In a water cannon's nozzle a cone hangs in the stream and sets the flow. This part holds it from behind.
- Behind: a three-armed support with a hub 22 mm across and 12 thick, with a 10.5 mm hole through it.
- In front: the cone, 25 mm long, with an 11 mm hole. Its small end is 18 mm across and faces the support.
- The two faces are 237 mm apart, on the axis of a 68 mm bore.
- The gap at the cone, 1,900 mm², must stay the narrowest place.
- Water at 10 bar pulls the cone forward with up to 3.4 kN.
- Dirty water and foam. The cone must come off for cleaning.
- One per robot, 200 a year.

The load is a straight pull, so a plain round bar is enough. I take bright 304 bar, 18 mm across, saw it a little over length, face both ends square to 237 mm in the lathe and tap them M10. An end left as sawn, 0.2 mm out of square, would put the cone 237 × 0.2 / 18 = 2.6 mm off the axis, where the gap is only about 10 mm wide. The drawn surface stays as it is.

At 18 mm the bar runs into the cone's small end without a step. It fills only 254 of the bore's 3,632 mm², so 3,378 stay open, well above the 1,900 at the cone.

The holes in support and cone suit M10 screws. At 3.4 kN such a screw carries 3,400 / 58 = 59 MPa, and the bar round the thread about 19 MPa. The threads are 22 mm deep, so screws through either neighbour have a full hold. Both ends are alike, so the bar can't be fitted the wrong way round.

Only the support's screw holds the bar while the cone's is undone: the bar is smooth, and no spanner reaches it in the bore. With both screws set alike, it could come off the support's screw instead, and leave that one loose in the waterway. So I have the support's screw set with high-strength thread locker and tightened to 30 N m, and the cone's with low-strength and 20 N m. Low-strength locker adds about 6 N m on an M10 thread, so the cone's screw lets go by about 20 + 6 = 26 N m, before the bar turns in the support at about 30.

The 20 N m press the cone on with about 10 kN, three times the water's pull. The 30 N m put about 15 kN on the support's screw, or 15,000 / 58 = 259 MPa, and an A2-70 screw yields at 450. Thread locker cures slowly on stainless steel, so both threads are degreased and wetted with activator first. After each cleaning the cone's screw gets fresh low-strength locker.

The part in CadQuery (millimetres):

```python
"""Stem. z runs forward along the bore: the support (spider) ends at z = 176, and the cone (baffle) begins at z = 413."""

import cadquery as cq

PITCH = {3: 0.5, 4: 0.7, 5: 0.8, 6: 1, 8: 1.25, 10: 1.5, 12: 1.75, 16: 2}  # ISO metric coarse
SPIDER_AT = 164
SPIDER_T = 12
BAFFLE_AT = 413


def tap(wp, d, depth):
    """A blind tapped hole, drilled two pitches deeper."""
    return wp.cboreHole(round(d - PITCH[d] + 0.01, 1), d, depth, depth + 2 * PITCH[d])


BARREL_FOOT = SPIDER_AT + SPIDER_T

stem = cq.Workplane("XY", origin=(0, 0, BARREL_FOOT)).circle(18 / 2).extrude(BAFFLE_AT - BARREL_FOOT)
# thread locker: low-strength for the cone's screw, high-strength for the support's
stem = tap(stem.faces(">Z").workplane(), 10, 22)
stem = tap(stem.faces("<Z").workplane(), 10, 22)

result = stem
```
